Three of these per machine, 180 a year, let M16 jack screws bear on the floor and stop a wheeled machine from rolling.

- Datum: the jack's axis, at the chassis underside, 120 mm above the floor.
- Two pads hang from a 50 mm square steel tube with 3 mm wall and 5 mm corner radii, centred on the jack.
- One hangs from an 8 mm steel plate whose front edge is 18 mm ahead of the axis.
- Tube and plate have 18 mm clearance holes for the screw.
- The screw is 100 mm long under the 10 mm head at its foot, and has an 8 mm locknut below the pad. Raised, the head must clear the floor by 50 mm.
- Loads on one jack: 1,500 N upward, and 300 N sideways at the floor when someone pushes the machine.

Neither the 3 mm tube wall nor the 8 mm plate can hold an M16 screw upright against a sideways push, so the thread needs a thick block of its own. I saw it from 40 × 30 mm S235 flat bar, which welds to the chassis, and tap it right through.

The 30 mm height gives nearly two diameters of thread. With its head on the floor the screw ends 110 mm up, so it fills the lower 20 mm, or 1.25 diameters, which is still ample for 1,500 N. The pad leaves 90 mm to the floor, so head and locknut fit below it with the head 50 mm up.

The 40 mm width matches the flat between the tube's corner radii, so the pad sits on flat wall and its long welds are fillets that run out onto the curve of the corners, close to the tube's side walls. On the front plate the pad overhangs the edge by 2 mm. The 90 mm length gives two long welds: 300 N at 120 mm is 36 N m, or 900 N across the 40 mm width, spread along 90 mm.

CAD program (FreeCAD, mm):

```python
"""Jack pad. The origin is its centre, on the jack's axis and 15 mm below the chassis underside; z points up."""

import FreeCAD as App
import Part
from FreeCAD import Vector

NZ = Vector(0, 0, -1)

JACK_PAD = (90, 40, 30)
JACK_BORES = [("tap", 16, Vector(0, 0, JACK_PAD[2] / 2), NZ, JACK_PAD[2])]  # kind, d, at, along, depth


def drill(shape, holes):
    """Drilled, reamed and tapped holes."""
    for kind, d, at, along, depth in holes:
        shape = shape.cut(Part.makeCylinder(d / 2, depth, at, along))
    return shape


length, width, height = JACK_PAD
pad = Part.makeBox(length, width, height, Vector(-length / 2, -width / 2, -height / 2))
pad = drill(pad, JACK_BORES)

result = pad
Part.show(result)
```
